- Receives a cable chain as its rolling loop lays it down, and keeps it in line over 1,620 mm of a robot track.
- The chain is 166 mm wide and 70 mm high. It stands on its side plates, 14 mm wide at each edge; the crossbars between them stay 4 mm off the floor. With its cables it weighs about 5 kg/m. It comes down from above at up to 0.75 m/s and may arrive a few millimetres off line.
- It lies on a flat steel deck with M5 threads 40 mm to each side of the chain's centreline, 120 mm from both ends.
- The carriage passes 102 mm above the deck.
- Switch flags, 12 mm high, stand 113 mm to the left of the chain's centreline. A beam stands 95 mm to the right, up to 42 mm above the deck. From 46 mm up, a bracket on the carriage passes 107 mm to the left.
- Like trays adjoin; the chain must not catch at the joints.
- Dry, dusty hall. 80 a year.

The chain has to drop in easily and then lie straight, which are opposite demands on width. I separate them by height. The walls stand 171.2 mm apart inside, 5 mm more than the chain. Above them, lips lean outward at about 30° from the horizontal and steer a chain that arrives off line.

The walls rise to 84 mm, so the lying chain is guided over its full 70 mm. The lips end about 94 mm above the deck, which leaves 8 mm under the carriage. They reach about 103 mm to each side: over the beam's top on the right, and 4 mm short of the passing bracket on the left.

Four 6 mm holes take M5 button screws, whose low heads suit a floor that a chain lies on: they are 2.75 mm high and stay 1.25 mm below its crossbars.

The tray is 1.9 mm S235 sheet, stiff enough once folded for 50 N per metre. It is laser cut and bent four times: the lips first, then the walls. A powder coat finishes it.

CAD program (CadQuery, mm):

```python
"""Short tray."""

import math
import cadquery as cq

SHEET = 1.9
SHORT = 3240
TRAY_W, TRAY_H, TRAY_LIP = 188, 84, 9
GLIDE_W = 175  # outside width of every tray but the first; leaves the chain 5 of side play
TRAY_SCREW_X, TRAY_SCREW_END = 40, 120

length = SHORT / 2
wall = (GLIDE_W - SHEET) / 2
inner, outer = wall - SHEET / 2, wall + SHEET / 2
lip_x, lip_z = (TRAY_W - SHEET) / 2 + TRAY_LIP, TRAY_H + TRAY_LIP

# The lip leans out from the wall by this angle
lean = math.atan2(lip_x - wall, TRAY_LIP)
c, s = math.cos(lean), math.sin(lean)
dx, dz = SHEET / 2 * c, SHEET / 2 * s

# Bends have an inside radius of one thickness
r, R = SHEET, 2 * SHEET
floor_x = outer - R
bend_x = outer + r
bend_z = TRAY_H - (r + SHEET / 2) * math.tan(lean / 2)

tray = (
    cq.Workplane("XZ")
    .moveTo(0, 0)
    .lineTo(floor_x, 0)
    .tangentArcPoint((outer, R), relative=False)
    .lineTo(outer, bend_z)
    .tangentArcPoint((bend_x - r * c, bend_z + r * s), relative=False)
    .lineTo(lip_x + dx, lip_z - dz)
    .lineTo(lip_x - dx, lip_z + dz)
    .lineTo(bend_x - R * c, bend_z + R * s)
    .tangentArcPoint((inner, bend_z), relative=False)
    .lineTo(inner, R)
    .tangentArcPoint((floor_x, SHEET), relative=False)
    .lineTo(0, SHEET)
    .close()
    .extrude(-length)
    .mirror("YZ", union=True)
)

screws = (
    cq.Workplane("XY", origin=(0, length / 2, 0))
    .rarray(2 * TRAY_SCREW_X, length - 2 * TRAY_SCREW_END, 2, 2)
    .circle(6 / 2)
    .extrude(SHEET)
)

result = tray.cut(screws)
```
